This is the floor and both flanks of a watertight instrument pod that hangs in a survey boat's bridge. Build rate: 12 a year.

Datum: centre of the floor's underside.
- Two rails carry the pod by its flanks. They lean outward 25 degrees from vertical, and their faces are 311.9 mm either side of centre at 171 mm up.
- End walls close the pod 265 mm fore and aft. A separate roof meets the flanks 197 mm up. All can be welded.
- Each flank takes two M6 studs at 171 mm up, 246 mm fore and aft, and two M5 rack screws at 95 mm up, 140 mm fore and aft.
- A sonar strut is bolted through the floor by four M8 at 160 x 138 mm. Two 4 mm locating pins pass through on the centreline, 52 mm fore and aft. They alone set the alignment.
- Other parts seal the holes: tapped pads welded inside for the studs, which go in with thread sealant, bonded seals under the heads of the rack screws and strut bolts, and a plate bedded in sealant on the floor, into which the pins are pressed.

The loaded pod weighs about 20 kg. Plates and stiffeners on the floor carry the strut's loads. Spray and salt.

Floor and flanks are one folded sheet, so no seam runs along the pod's lower edges, where water would sit. The only seams are at the ends and the roof.

The rails fix the flanks' slope and place. Carried down at 25 degrees they meet a floor 464 mm wide, and at the roof joint the pod is 648 mm across. Since other parts take the strut's load and the rails support the flanks along their length, 1.52 mm 5052-H32 is enough. The shell then weighs about 1.9 kg of the pod's 20 kg.

All holes are cut flat, before the two folds: 6.6 mm for the studs, 5.5 mm for the rack screws and 9 mm for the strut bolts. The holes for the locating pins are 4.5 mm, 0.25 mm clear of the 4 mm pins all round, so the thin floor needn't take part in the alignment. The strut bolts have 0.5 mm all round and won't keep the floor off the pins, so the pins are centred in their holes before the bolts are tightened. The bends have an inside radius of one thickness. White powder coat follows the welding.

The part in OpenSCAD (millimetres):

```openscad
// Pod shell. The floor's underside, the brief's datum, lies at z = 27; x runs fore and aft.

$fn = 96;

SIDES = [-1, 1];  // port, starboard
SKIN = 1.52;
CLEAR = [[4, 4.5], [5, 5.5], [6, 6.6], [8, 9]];
STUD_DX = 246;
STUD_Z = 198;
POD_L = 530;
POD_FLOOR = 27;
POD_Y = 324;
POD_KNEE = 224;
POD_FLARE = 25;
RACK_SCREW_DX = 140;
RACK_SCREW_Z = 122;
IMU_DOWEL_DX = 52;
STRUT_BOLTS = [160, 138];
IMU_DOWELS = [for (s = SIDES) [s * IMU_DOWEL_DX, 0]];

knee = POD_KNEE - 0.15;
bend = 90 - POD_FLARE;
bend_steps = 24;

// Outside half breadth of the pod.
function pod_side(z) = POD_Y - (POD_KNEE - z) * tan(POD_FLARE);

function grid(size, x = 0, y = 0) =
    [for (a = SIDES, b = SIDES) [x + a * size[0] / 2, y + b * size[1] / 2]];

function reversed(points) = [for (i = [len(points) - 1 : -1 : 0]) points[i]];

// Upper edge of one side, at depth t inside the outer face.
function side_end(side, t) =
    [side * (pod_side(knee) - t * cos(POD_FLARE)), knee + t * sin(POD_FLARE)];

// One face of the folded sheet, port to starboard, with radius r at both bends.
function face_line(r) =
    let (y = pod_side(POD_FLOOR) - 2 * SKIN * tan(bend / 2),
         z = POD_FLOOR + 2 * SKIN)
    [
        side_end(-1, 2 * SKIN - r),
        for (side = SIDES, i = [0 : bend_steps])
            let (a = bend * (i / bend_steps + (side < 0 ? -1 : 0)))
            [side * y + r * sin(a), z - r * cos(a)],
        side_end(1, 2 * SKIN - r)
    ];

// Section of the folded sheet, with inside radii of one thickness.
module folded() {
    polygon(concat(face_line(2 * SKIN), reversed(face_line(SKIN))));
}

// On the pod's sloping side: z points outward.
module side_plane(side, z, x = 0) {
    translate([x, side * pod_side(z), z])
        rotate([-side * (90 + POD_FLARE), 0, 0])
            children();
}

module hole(d) {
    cylinder(d = d, h = 4 * SKIN, center = true);
}

difference() {
    rotate([90, 0, 90])
        linear_extrude(height = POD_L, center = true)
            folded();

    for (p = grid(STRUT_BOLTS))
        translate([p[0], p[1], POD_FLOOR])
            hole(lookup(8, CLEAR));

    for (p = IMU_DOWELS)
        translate([p[0], p[1], POD_FLOOR])
            hole(lookup(4, CLEAR));

    for (s = SIDES, e = SIDES) {
        side_plane(s, STUD_Z, e * STUD_DX)
            hole(lookup(6, CLEAR));
        side_plane(s, RACK_SCREW_Z, e * RACK_SCREW_DX)
            hole(lookup(5, CLEAR));
    }
}
```
